Inside a server power supply, a live heat sink ends 2.6 mm below the earthed steel cover. We want a second barrier there, in case the cover is pushed in or a lead works loose.

Millimetres: x from the front panel, y from the left side. The cover's flat underside runs from y 1.6 to 83.5. A notch in its rear edge reaches forward to x −193. At the front, a steel shelf lies 0.3 below the cover as far back as x −27. From y 42 to the right, the cover is cut away for the fan as far back as x −29.3. Two earthing fingers, 0.3 thick, lie under the cover between x −28 and −49; the barrier has to pass below them and give way when they are pressed down. The staking on the highest lead ends 1 mm below the cover.

Flame-retardant material, please. 200,000 a year.

With only 1 mm over the staking, this has to be film. Polycarbonate V0 of 0.25 mm insulates 400 V, bends under the earthing fingers and still leaves 0.45 mm over the staking when it hangs 0.3 mm down to clear them. Two strips of flame-retardant double-sided tape, 130 x 12 mm and 0.3 mm thick, hold it to the cover at that distance. They run along x and end at x −57, 8 mm behind the fingers.

It is a plain rectangle, 162.5 x 79.5 mm, cut with a steel-rule die. There are no holes, so there is no path through it. The corners have 2 mm radii.

The rear edge stops at x −192, 1 mm short of the notch, so nothing entering there can catch it. The front edge is at x −29.5, 0.2 mm behind the cutout for the fan and 2.5 mm behind the shelf, so it meets neither. The sides, at y 3.5 and 83, stay on the flat of the cover and off its bends.

The model, in FreeCAD:

```python
"""Roof liner."""

import FreeCAD as App
import Part
from FreeCAD import Vector

LENGTH = 198
REAR = -LENGTH
KEY_DEPTH = 5
BOARD_FAR = 84
FILM = 0.25
LINER_NEAR = 3.5
ROOF_FRONT = -29.5

x0, y0 = REAR + KEY_DEPTH + 1, LINER_NEAR
x1, y1 = ROOF_FRONT, BOARD_FAR - 1

liner = Part.makeBox(x1 - x0, y1 - y0, FILM, Vector(x0, y0, -FILM))
corners = [
    e
    for e in liner.Edges
    if abs(e.Vertexes[0].Z - e.Vertexes[1].Z) > FILM / 2
]
result = liner.makeFillet(2, corners)

Part.show(result)
```
